This is the main half of a mower's hydraulic tank: floor, back and top. A U-shaped sheet wall, 380 mm wide over its ends and 114 mm deep, closes the front and both ends. Together they must hold at least 15 L and stay tight on a 60° slope.

Measure from the middle of the tank's width and depth and the underside of its floor. The floor rests on a cradle with M8 threads 205 mm to each side, 34 mm ahead of the middle and 11 mm behind it. Frame rails stand 230 mm to each side; the lift's 10 mm cheek plates, welded to their inner faces, stand at 220 mm. A shelf lies on the top, 404 mm up.

Back ports, as (left, up): 18 mm at (-165, 45), (135, 218) and (165, 60); 46 mm at (105, 42); 26 mm at (-152, 330). The floor has an 18 mm drain at 80 right and 21 ahead, the top a 42 mm filler 22 ahead. Build 200 a year.

Floor, back and top can be one strip with two folds, which leaves no seam at the lower or upper back edge. I laser-cut it with all its holes from 3 mm S235 and fold it with 4 mm inside radii. S235 welds easily, and the oil's own pressure is small.

The tub is 120 mm deep. With the U-wall standing inside it, the room is 374 x 111 x 398 mm, or 16.5 L. Over most of its height the tub is 386 mm wide, so a 3 mm ledge stands out past each end of the wall and takes a fillet weld from outside.

At the bottom the floor runs out to 218 mm on each side, 2 mm short of the lift's cheek plates, and becomes the feet. Their 9 mm holes meet the cradle's threads, so no brackets are needed. The back wall spreads with them and tapers in by 50 mm up, which braces the feet.

The part in build123d (millimetres):

```python
"""Oil tank tub."""

import math
from build123d import *

X, Y, Z = Vector(1, 0, 0), Vector(0, 1, 0), Vector(0, 0, 1)
CLEAR = {4: 4.5, 5: 5.5, 6: 6.6, 8: 9, 10: 11, 12: 13.5, 16: 17.5, 20: 22}


def side_view(x):
    """Sketch plane with y and z as its axes; it extrudes toward +x."""
    return Plane.YZ.offset(x)


def front_view(y):
    """Sketch plane with x and z as its axes; it extrudes toward -y."""
    return Plane.XZ.offset(-y)


def both_sides(half):
    """The whole of a symmetric run of points."""
    return [(-p[0], *p[1:]) for p in half[::-1] if p[0]] + list(half)


def eased(corners, radii, closed=True):
    """A wire of straights with an arc of the given radius at each corner."""
    stops, edges = [], []
    for a, b, c, r in zip(corners[-1:] + corners, corners, corners[1:] + corners[:1], radii):
        back, on = (a - b).normalized(), (c - b).normalized()
        half = math.radians(back.get_angle(on)) / 2
        reach = r / math.tan(half) if r else 0
        stops.append((b + back * reach, b + on * reach))
        if r:
            edges.append(Edge.make_three_point_arc(stops[-1][0], b + (back + on).normalized() * (r / math.sin(half) - r), stops[-1][1]))
    edges += [Edge.make_line(p[1], q[0]) for p, q in zip(stops, stops[1:] + stops[:closed]) if (p[1] - q[0]).length > 1e-6]
    return Wire(edges)


def outline(points, radius=0):
    """A face from corners (u, v) or (u, v, radius)."""
    face = Face(eased([Vector(p[:2]) for p in points], [p[2] if len(p) > 2 else radius for p in points]))
    return face if face.normal_at().Z > 0 else -face


def folded(points, thickness, radius):
    """Section of a bent sheet that lies left of the points; a third number is another inside radius."""
    line = [Vector(p[:2]) for p in points]
    left = [Z.cross((b - a).normalized()) for a, b in zip(line, line[1:])]
    near, far = [], []
    for p, at, m, n in zip(points, line, left[:1] + left, left + left[-1:]):
        turn, inside = m.cross(n).Z, p[2] if len(p) > 2 else radius
        radii = (0, 0) if abs(turn) < 1e-9 else (inside + thickness, inside) if turn > 0 else (inside, inside + thickness)
        near.append((at.X, at.Y, radii[0]))
        far.append((*tuple(at + (m + n) * thickness / (1 + m.dot(n)))[:2], radii[1]))
    return outline(near + far[::-1])


def pad(plane, depth, faces, holes=(), mode=Mode.ADD, taper=0):
    """Sketches the faces less the holes on the plane, and extrudes them into the piece that is being built."""
    with BuildSketch(plane) as sketch:
        add(faces)
        if holes:
            add(holes, mode=Mode.SUBTRACT)
    return extrude(sketch.sketch, amount=depth, dir=plane.z_dir, taper=taper, mode=mode)


def trim(plane, depth, faces, holes=()):
    pad(plane, depth, faces, holes, mode=Mode.INTERSECT)


def drill(places, way, diameter, depth):
    add([Solid.make_cylinder(diameter / 2, depth, Plane(at, z_dir=way)) for at in places], mode=Mode.SUBTRACT)


BEAM_TOP = 150
SLIDE = 70
SLIDE_Z = BEAM_TOP + SLIDE / 2
GUIDE = 90
RAIL_LOW = SLIDE_Z + GUIDE / 2
OIL_BOLTS = both_sides([(205, 240), (205, 285)])
OIL_DRAIN = (-80, 253)
CRANK = Vector(0, 740, 365)  # middle of the engine's pump pad; two back ports take their height from it
SUCTION_PORT = (-60, 30, -93)
DRAIN_END = ((-20, -210, 83), X, 10)
DIVIDER_T = 6
SHELF_TOP = 640
TANK_T = 3
TANK_BEND = 4
TANK_FLANGE = 28
NIPPLE_BORE = 18
NECK_D = 48
OIL_TANK, OIL_AT = (380, 120, SHELF_TOP - DIVIDER_T - RAIL_LOW), Vector(0, 274, RAIL_LOW)  # outside sizes; 16.5 L inside
OIL_NIPPLES = [(-165, 45), (135, CRANK.Z + DRAIN_END[0][2] - RAIL_LOW), (165, 60)]  # flail motor's case drain, pump's case drain, charge suction
RETURN_AT = (-152, OIL_TANK[1] / 2, 330)
RETURN_D = 30
RETURN_WALL = 2
STRAINER_AT = (105, OIL_TANK[1] / 2, CRANK.Z + SUCTION_PORT[2] - RAIL_LOW)
STRAINER_D = 48
OIL_FILLER = (0, -22)


def tank_tub(size, section, nipples, bolts, bolt_d):
    """The folded walls that take in the floor and the back; the floor runs out as the tank's feet."""
    wide, deep, high = size
    foot = wide / 2 + TANK_FLANGE
    pad(side_view(-foot), 2 * foot, folded(section, TANK_T, TANK_BEND))
    trim(front_view(deep), 2 * deep, outline(both_sides([(foot, -5), (foot, 16, 4), (wide / 2 + 3, 50, 10), (wide / 2 + 3, high + 5)])))
    drill([(x, deep / 2, z) for x, z in nipples], -Y, NIPPLE_BORE, TANK_T)
    drill([(x, y, 0) for x, y in bolts], Z, CLEAR[bolt_d], TANK_T)


_, deep, high = OIL_TANK
with BuildPart() as tub:
    tank_tub(OIL_TANK, [(-deep / 2, 0), (deep / 2, 0), (deep / 2, high), (-deep / 2, high)], OIL_NIPPLES, [(x, y - OIL_AT.Y) for x, y in OIL_BOLTS], 8)
    drill([STRAINER_AT], -Y, STRAINER_D - 2, TANK_T)
    drill([RETURN_AT], -Y, RETURN_D - 2 * RETURN_WALL, TANK_T)
    drill([(OIL_DRAIN[0], OIL_DRAIN[1] - OIL_AT.Y, 0)], Z, NIPPLE_BORE, TANK_T)
    drill([(*OIL_FILLER, high)], -Z, NECK_D - 6, TANK_T)

result = tub.part
```
